Everything on this quadcopter hangs from or stands on one flat frame plate. Design it for 10,000 a year. Positions are from the aircraft's centre, nose to -y, in mm.
- Four motors underneath at (±39.6, ±39.6), each with four M2 screws on a 9 circle, in line with x and y, and a shaft end with a 4 mm ring that stands up into the plate. Thrust 2.5 N each, upward.
- Control board under it: M2 at 18.03 from the centre on both axes. Sliders run 0.2 above the plate over the two on the x axis. The board's capacitor, 8 across, stands up through the plate on the centre line, from y = 23.3 to 37.5 with its leads.
- Hull and covers: M2 at (±15, ±67.7), (±28.4, 0) and (±8.5, -36). At the nose the hull's camera cradle rises through the plate's level, 24.2 wide as far back as y = -52 and narrowing to 12.4 at y = -45.6, where an opening 11.1 wide takes the plate's end.
- A power board with bare joints at 16.8 V stands 1.5 above the plate on two pressed nuts, 3.2 holes, at (±7.7, -24.5). The pack's plug is midway between them, with its pins soldered through the board. The board's leads pass a 6.5 hole at (0, -36.8).
- The propellers draw their air past the plate, and aerials lie close by.
- The satellite receiver's leads come up through the plate near (-4, 71).

Bare joints and aerials this close rule out a plate that conducts, so I take phenolic laminate, 2.5 mm thick. It needs only drilling, countersinking and routing from one side.

To leave the discs open, each motor gets a round pad and two arms 5.4 mm wide, one to the middle and one to the nose or tail. If the inner arm worked alone, 2.5 N × 32 mm over 5.6 mm³ would give 14 MPa. The second arm shares the load and stiffens the pad. Phenolic is not a stiff laminate, so the arms' vibration has to be measured.

The pads have a 5 mm hole for the shaft end. The control board's four holes are countersunk to 4.5 mm, so the sliders pass over flush heads. Windows in the spine, middle and tail save mass. The spine's front window also clears the plug's pins, its rear one, 11 mm wide, clears the capacitor, and the tail's lets the satellite receiver's leads through. The nose is two prongs 24.8 mm apart, with the camera cradle between them. Inside corners have a 1.1 mm radius for the cutter.

The part in CadQuery (millimetres):

```python
"""Motor plate."""

import math
import cadquery as cq

MOTOR_XY = 39.6                       # half the spacing of the motors
MOTORS = [(-MOTOR_XY, MOTOR_XY), (-MOTOR_XY, -MOTOR_XY), (MOTOR_XY, MOTOR_XY), (MOTOR_XY, -MOTOR_XY)]
STACK = 25.5                          # standard stack pattern, M2, set diagonally
STACK_R = STACK / math.sqrt(2)
STACK_HOLES = [(STACK_R, 0), (0, STACK_R), (-STACK_R, 0), (0, -STACK_R)]
CORNER_X, CORNER_Y = 15, 67.7         # screws through cover, plate and body into the guards
STRUT_SCREW_X = 28.4
BULKHEAD_SCREW = (8.5, -36)
PLATE_T = 2.5
M2_CLEAR = 2.2
ARM_W, PAD_R, PAD_HOLE, TAB_X = 5.4, 7.2, 5, 30.7
PLATE_MIDDLE = [(11.5, 39.7), (11.5, 21.8), (23.2, 10.8), (TAB_X, 7.3)]
SPINE_END = [(4.7, -46.6), (4.7, -45.3), (6, -45.3)]
PRONG = [(12.4, -50.3), (20.3, -57), (20.3, -69), (18.5, -70.9), (12.4, -70.9)]
TAIL = [(6.2, 45), (20.3, 57), (20.3, 69), (18.5, 70.9), (12.5, 70.9), (8.9, 79)]
TAIL_WINDOW = [(3.5, 48.5), (9.5, 54.5), (9.5, 72), (7, 76.5)]
SPINE_WINDOWS = [(0, -26.7, 9, 9.4), (0, 32.5, 11, 21)]                    # x, y, width and length; they clear the plug's pins and the capacitor
HUB_WINDOW = [(13.5, 3.6), (13.5, 6), (6, 14)]
LEAD_Y = -36.8
LEAD_HOLE = 6.5
PLATE_CORNER_R, CSK_D = 1.1, 4.5
PLUG_Y = -24.5
POST_X = 7.7
POST_SHANK = 3.2
MOTOR_PCD = 9


def paired(half):
    """A right half outline and its mirror image about x = 0."""
    return [*half, *[(-x, y) for x, y in reversed(half)]]


def flipped(points, sx=1, sy=1):
    return [(sx * x, sy * y) for x, y in points]


def slab(points):
    """A closed outline, as thick as the plate."""
    return cq.Workplane("XY").polyline(points).close().extrude(PLATE_T)


SIDES = (1, -1)
QUARTERS = [(sx, sy) for sx in SIDES for sy in SIDES]


def motor_screws():
    reach = MOTOR_PCD / 2
    return [(x + dx, y + dy) for x, y in MOTORS for dx, dy in ((reach, 0), (0, reach), (-reach, 0), (0, -reach))]


def plate_holes():
    """Clearance holes for M2, besides those of the stack."""
    return [*motor_screws(), *[(sx * CORNER_X, sy * CORNER_Y) for sx, sy in QUARTERS],
            *[(side * STRUT_SCREW_X, 0) for side in SIDES], *[(side * BULKHEAD_SCREW[0], BULKHEAD_SCREW[1]) for side in SIDES]]


def plate_blank():
    blank = slab(paired([*SPINE_END, *flipped(PLATE_MIDDLE, sy=-1), *reversed(PLATE_MIDDLE), *TAIL]))
    for side in SIDES:
        blank = blank.union(slab(flipped(PRONG, side)))
    for x, y in MOTORS:
        blank = blank.union(cq.Workplane("XY").center(x, y).circle(PAD_R).extrude(PLATE_T))
        inward = math.degrees(math.atan2(-y, -x))
        for angle, length in ((inward, 38), (-inward, 33)):
            arm = cq.Workplane("XY").box(length, ARM_W, PLATE_T, centered=(False, True, False))
            blank = blank.union(arm.rotate((0, 0, 0), (0, 0, 1), angle).translate((x, y, 0)))
    blank = blank.cut(slab(paired(TAIL_WINDOW)))
    for x, y, width, length in SPINE_WINDOWS:
        blank = blank.cut(cq.Workplane("XY").center(x, y).rect(width, length).extrude(PLATE_T))
    for side in SIDES:
        blank = blank.cut(slab(paired(flipped(HUB_WINDOW, sy=side))))
    return blank


def inside_corners(body):
    """Corners that a round cutter can't reach."""
    solid = body.solids().val()
    angles = [math.radians(a + 3) for a in range(0, 360, 15)]
    probes = [cq.Vector(0.05 * math.cos(a), 0.05 * math.sin(a), 0) for a in angles]
    return [e for e in body.edges("|Z").vals()
            if sum(solid.isInside(e.Center() + p) for p in probes) > len(probes) / 2 + 1]


def make_motor_plate():
    blank = plate_blank()
    plate = blank.newObject(inside_corners(blank)).fillet(PLATE_CORNER_R)
    return (
        plate.faces(">Z").workplane(origin=(0, 0, 0))
        .pushPoints(MOTORS).hole(PAD_HOLE)
        .pushPoints(plate_holes()).hole(M2_CLEAR)
        .pushPoints([(0, LEAD_Y)]).hole(LEAD_HOLE)
        .pushPoints(POWER_HOLES).hole(POST_SHANK)
        .pushPoints(STACK_HOLES).cskHole(M2_CLEAR, CSK_D, 90)
    )


POWER_HOLES = [(side * POST_X, PLUG_Y) for side in SIDES]

result = make_motor_plate()
```
